- Hinge-side upright of an air shower's door frame; it carries and stops the leaf.
- Datum: side wall of the cabinet, front of the frame, top of the sill.
- The doorway begins 32 mm from the wall. The leaf, 50 mm thick, is flush in front; its 10 mm seal needs a 4 mm gap behind it.
- Four M5 screws come through the wall, 12 mm deep, at heights 260, 760, 1260 and 1790.
- Hinge flaps lie in the doorway at heights 141, 1340 and 1686. Each takes M4 screws at ±14, 12 mm deep, and at 0, 26 mm deep. Tapped plates take them.
- A matching head meets it at 45°, at 1915.
- The chamber wall lies 90 mm deep; its 1.2 mm foot runs forward along the cabinet.
- Leaf: 30 kg; shoved when open, up to 1040 N at the hinges (estimates).
- Wiped daily with alcohol.
- 400 a year.

One folded profile can be face, rebate and door stop at once. At 400 a year that means a laser-cut blank and five straight bends, in 1.21 mm brushed 304 that stands daily wiping with alcohol.

The face is 32 mm wide. The rebate is 54 mm deep: 50 for the leaf and 4 for the squeezed seal. The stop projects 18 mm, so a 10 mm seal has 4 mm to spare at each side. A last fold stiffens the profile and ends 5 mm short of the cabinet, clear of the wall's foot.

M4 screws would find fewer than two turns of thread in this sheet. The nine hinge holes are therefore 4.5 mm clearance holes, and the tapped plates behind spread the hinge load.

Four 6.4 mm holes in its 22 mm lip take self-clinching nuts for the screws from inside the cabinet. The top is mitred in the flat, to be welded to the head.

The model, in CadQuery:

```python
"""Entry hinge jamb."""

from math import cos, pi, sin
import cadquery as cq

SHEET = 1.21
FRAME_T = SHEET
LONG_R = 2.5  # inner radius of the pieces that are folded on the long brake
CLEAR = {3: 3.4, 4: 4.5, 5: 5.5, 6: 6.6, 8: 9}  # ISO 273 clearance holes
CLINCH = {4: (5.4, 7.9, 2), 5: (6.4, 8.7, 2), 6: (8.7, 11, 4)}  # self-clinching nuts: hole, body, height
HEIGHT = 2100
BASE_H, HEADER_H, FRAME_FACE = 40, 145, 32
FRAME_D = 90
Z_FRAME = HEIGHT - HEADER_H
LEAF_T = 50
SEAL_GAP = 4
STOP_W, FRAME_LIP, FRAME_SCREW_IN = 18, 22, 12
JAMB_SCREW_ZS = (300, 800, 1300, 1830)
HINGE_ZS = (207, 1406, 1752)
HINGE_L = 100
HINGE_OUT = 13
HINGE_COLLAR = 2
HINGE_HOLES = ((25, -14), (25, 14), (39, 0))
HINGE_HALF = HINGE_L / 2 - HINGE_COLLAR
Z = cq.Vector(0, 0, 1)


def fold_stations(t, r, *points):
    """Places along a sheet t with square bends of inner radius r, each with the vector through the sheet, which lies to the left of the line through points. A bend has four of them."""
    spots = [cq.Vector(*p) for p in points]
    lefts = [Z.cross((b - a).normalized()) for a, b in zip(spots, spots[1:])]
    stations = [(spots[0], lefts[0] * t)]
    for spot, before, after in zip(spots[1:], lefts, lefts[1:]):
        bend = r + t if before.cross(after).z > 0 else -r
        centre = spot + (before + after) * bend
        for k in range(4):
            left = before * cos(k * pi / 6) + after * sin(k * pi / 6)
            stations.append((centre - left * bend, left * t))
    return stations + [(spots[-1], lefts[-1] * t)]


def frame_stations(back):
    """Fixing lip at x = 0, face, rebate, stop, and a return that ends back short of the lip."""
    rebate, stop = LEAF_T + SEAL_GAP, -FRAME_FACE - STOP_W
    return fold_stations(FRAME_T, LONG_R, (-back, FRAME_D), (stop, FRAME_D), (stop, rebate), (-FRAME_FACE, rebate), (-FRAME_FACE, 0), (0, 0), (0, FRAME_LIP))


def fold_frame(length, back):
    """A frame member from y = 0 to length. Its start is mitred in the flat, so the edges there stand square to the sheet."""
    stations = frame_stations(back)
    near = [p for p, through in stations]
    far = [p + through for p, through in stations]

    section = cq.Workplane("XZ").moveTo(far[0].x, far[0].y)
    for side in (near, far[::-1]):
        section = section.lineTo(side[0].x, side[0].y)
        for k in range(1, len(side) - 1, 4):
            section = section.lineTo(side[k].x, side[k].y).threePointArc(side[k + 1].toTuple()[:2], side[k + 3].toTuple()[:2])
        section = section.lineTo(side[-1].x, side[-1].y)
    member = section.close().extrude(-length)

    cuts = []
    for p, through in stations:
        reach = -min(p.x, (p + through).x)
        corners = [(p + through * u, reach - v) for u, v in ((-0.5, 0), (1.5, 0), (1.5, FRAME_D), (-0.5, FRAME_D))]
        cuts.append(cq.Wire.makePolygon([cq.Vector(c.x, y, c.y) for c, y in corners], close=True))
    return member.cut(cq.Workplane(obj=cq.Solid.makeLoft(cuts, True)))


def drills(d, x, places, reach=8):
    """Cylinders along x for the holes at places (y, z)."""
    return cq.Workplane("YZ", origin=(x, 0, 0)).pushPoints(places).circle(d / 2).extrude(reach, both=True)


# y runs down from the top of the frame
JAMB_SCREWS = [(Z_FRAME - z, FRAME_SCREW_IN) for z in JAMB_SCREW_ZS]
FRAME_FLAP_SCREWS = [
    (Z_FRAME - (z - HINGE_COLLAR - HINGE_HALF / 2) + along, reach - HINGE_OUT)
    for z in HINGE_ZS
    for reach, along in HINGE_HOLES
]

result = (
    fold_frame(Z_FRAME - BASE_H, 5)
    .cut(drills(CLINCH[5][0], 0, JAMB_SCREWS))
    .cut(drills(CLEAR[4], -FRAME_FACE, FRAME_FLAP_SCREWS))
)
```
